- Pivot barrel of a rear suspension arm on a mobile charger. It joins two parallel arm plates and turns on a fixed sleeve.
- The plates are 6 thick, with inner faces 36 apart, centred on the barrel. Their holes will be cut to suit it.
- A flanged bronze bush goes into each end: 22 outside diameter, 17 long in the bore, flange 3 thick and 28 across.
- The sleeve is 67 long between its shims. Barrel and flanges together need 0.8 of end play on it.
- Load: up to 4 kN across the pivot, when braking.
- It swings a few degrees either way, in road spray.
- 400 a year.

This is a short piece of thick tube, so it is sawn from stock: S235, 32 × 6, which welds well to the arm plates.

- Length: 67 − 2 × 3 − 0.8 = 60.2.
- The plates' outer faces lie 24 from the middle and the tube ends 30 from it. That leaves 6 outside each plate for a weld all round.
- The stock's 20 mm bore is bored to 21.7 and then reamed to 22 once the plates are on; a reamer takes only the last few tenths. Welding draws the tube slightly oval, and the bushes need a true press fit in line with each other.
- 5 mm of wall remains after reaming. The plates sit over the bushes, so the 4 kN passes almost straight through the wall and hardly bends the tube.
- The 32 mm outside diameter gives the 28 mm bush flanges a full seat.

The part in CadQuery (millimetres):

```python
"""Swing tube."""

import cadquery as cq

PIVOT_TUBE = 32
BUSH_D = 22
BUSH_FLANGE = 3
END_PLAY = 0.8
SHIM_T = 1.5  # at each end of a sleeve; the shims take up what the welded cheeks stray

SWING_HANGER = (80, 50, 5)
REAR_SLEEVE_L = SWING_HANGER[0] - 2 * SWING_HANGER[2] - 2 * SHIM_T
REAR_TUBE_L = REAR_SLEEVE_L - 2 * BUSH_FLANGE - END_PLAY
outer = PIVOT_TUBE
bore = BUSH_D
length = REAR_TUBE_L

result = (
    cq.Workplane("XY")
    .workplane(offset=-length / 2)
    .circle(outer / 2)
    .circle(bore / 2)
    .extrude(length)
)
```
